A cross tie joins two lengthwise beams and carries two posts of a conveyor frame, 400 ties a year. From its middle and its underside, the beams' ends butt against one side face at 115 mm to each side, with M8 threads 15 and 45 mm up, and the 30 mm square posts stand on its top, 60 mm up, also at 115 mm, each with one M8 thread in its foot. Brackets lie flat along the beams' outer faces, 130 mm from the middle, and the tie may not stand out past them; each post presses with up to 330 N and can pull with 30 N, indoors.

All the threads are in the neighbours, so this part has to hold screw heads. Slotted profile does that without machined seats: a 14 mm M8 head slides along inside the slot, behind lips 2.2 mm thick. The 30 by 60 mm section in 6063-T6 has side slots at 15 and 45 mm and one slot along the top, just where the beams and posts need them.

A head inside a slot still has to be turned. I drill 6 mm holes right through at 115 mm from the middle, two across and one upright at each end, which pass the 5 mm hexagon key.

The fitter starts the screws in the beams, slides the tie over their heads and tightens them through the holes. Sawn to 260 mm, its ends are flush with the beams' outer faces.

CAD program (FreeCAD, mm):

```python
"""Riser tie. The screws' heads lie in its slots, and are turned through the cross holes.
The origin is at its centre: z runs along it and y points up, so its underside is at y = -30."""

import FreeCAD as App
import Part
from FreeCAD import Vector

SIDES = (-1, 1)
X, Y, Z = Vector(1, 0, 0), Vector(0, 1, 0), Vector(0, 0, 1)
PROFILE, SLOT, SLOT_LIP, CORE = 30, 8.2, 2.2, 6.8  # 30 series profile, slot 8
RISER_X = 115
KEY_HOLE = 6
RISER_SIDE = RISER_X + PROFILE / 2


def holes(d, depth, points, along=Z):
    """Holes that run that depth to both sides of the points."""
    return [Part.makeCylinder(d / 2, 2 * depth, Vector(*p) - along * depth, along) for p in points]


def prism(points):
    """Outline in x and y, drawn out over the length of the tie."""
    corners = [Vector(x, y, -RISER_SIDE) for x, y in points]
    return Part.Face(Part.makePolygon(corners + corners[:1])).extrude(Z * (2 * RISER_SIDE))


def profile(cells):
    """Slotted profile, one or two cells of 30 along y."""
    top = PROFILE / 2
    half = [(SLOT / 2, top), (SLOT / 2, top - SLOT_LIP), (SLOT, top - SLOT_LIP), (SLOT, 10.2), (4, 6)]
    centres = [PROFILE * (k - (cells - 1) / 2) for k in range(cells)]
    slots = [(y, a) for y in centres for a in (90, -90)] + [(centres[-1], 0), (centres[0], 180)]

    length = 2 * RISER_SIDE
    body = Part.makeBox(PROFILE, cells * PROFILE, length, Vector(-top, -cells * top, -RISER_SIDE))
    body = body.makeFillet(2, [e for e in body.Edges if abs(e.BoundBox.ZLength - length) < 0.01])

    slot = prism(half[::-1] + [(-x, y) for x, y in half])
    cuts = [slot.rotated(Vector(0, 0, 0), Z, a).translated(Vector(0, y, 0)) for y, a in slots]
    cuts += [Part.makeCylinder(CORE / 2, length, Vector(0, y, -RISER_SIDE)) for y in centres]
    if cells > 1:
        cuts.append(prism([(4, -9), (8.5, -4.5), (12.6, -4.5), (12.6, 4.5), (8.5, 4.5), (4, 9),
                           (-4, 9), (-8.5, 4.5), (-12.6, 4.5), (-12.6, -4.5), (-8.5, -4.5), (-4, -9)]))
    return body.cut(cuts)


tie = profile(2)
tie = tie.cut(holes(KEY_HOLE, PROFILE, [(0, k * PROFILE / 2, s * RISER_X) for k in SIDES for s in SIDES], X))
tie = tie.cut(holes(KEY_HOLE, PROFILE, [(0, 0, s * RISER_X) for s in SIDES], Y))

result = tie.removeSplitter()
Part.show(result)
```
